An endless track drives a 1 kg indoor robot over hard floors, carpet and 20° ramps. It runs on two plain drums of 46 mm diameter, 120 mm apart, between flanges of 50 mm that leave 19.5 mm at the drum. One drum drives it with up to 0.35 N m. It should slip on the drum at not much more than that, because the gears behind it can't bear the motor's stall torque. The drum centres are fixed and nothing else tensions it. A housing between the runs comes within 3.5 mm of the upper one. Users change the track by hand. 40,000 are needed a year.

With fixed centres, the track must supply its own tension, so it is an elastic band moulded too short. Natural rubber of 70 Shore A grips floor and drum, and stretches over the flanges by hand. It is pressed and cured round a core.

The band is 19 mm wide and 3.55 mm thick. Moulded round ends of 42.3 mm, it stretches by 3 % on the drums, which gives about 11 N a run. At a friction of 0.8 over half a turn, the two runs can differ by 0.85 × 22 = 18.7 N. At 24.8 mm radius that is about 0.45 N m: above the driving torque, and low enough to spare the gears.

The inside is smooth, since teeth would stop it from slipping. Outside are 54 half-round ribs, 1.8 mm high, at a pitch of 7.3 mm. Their roots are blended with 0.8 mm, because the band bends there at every drum.

The model, in build123d:

```python
"""Track. An endless ribbed band, smooth inside. It drives by friction, and slips at about 0.45 N m when it is blocked, which saves the gears."""

from build123d import *

WHEELBASE = 120
TRACK_W, TRACK_BACK_D = 19, 49.4
TRACK_BORE = 42.3
TREADS, TREAD_R, TREAD_BLEND, TREAD_PHASE = 54, 1.8, 0.8, 0.5

with BuildPart() as track:  # drawn as moulded, so it sinks into the drums by what they stretch it
    with BuildSketch() as band:
        back = SlotCenterToCenter(WHEELBASE, TRACK_BACK_D).wire()
        treads = [back @ ((k + TREAD_PHASE) / TREADS) for k in range(TREADS)]
        with Locations(treads):
            Circle(TREAD_R)
        fillet([v for v in band.vertices() if back.distance_to(v) < 0.001 and any(abs(v.distance_to(at) - TREAD_R) < 0.001 for at in treads)], TREAD_BLEND)
        SlotCenterToCenter(WHEELBASE, TRACK_BORE, mode=Mode.SUBTRACT)
    extrude(amount=TRACK_W / 2, both=True)

result = track.part
```
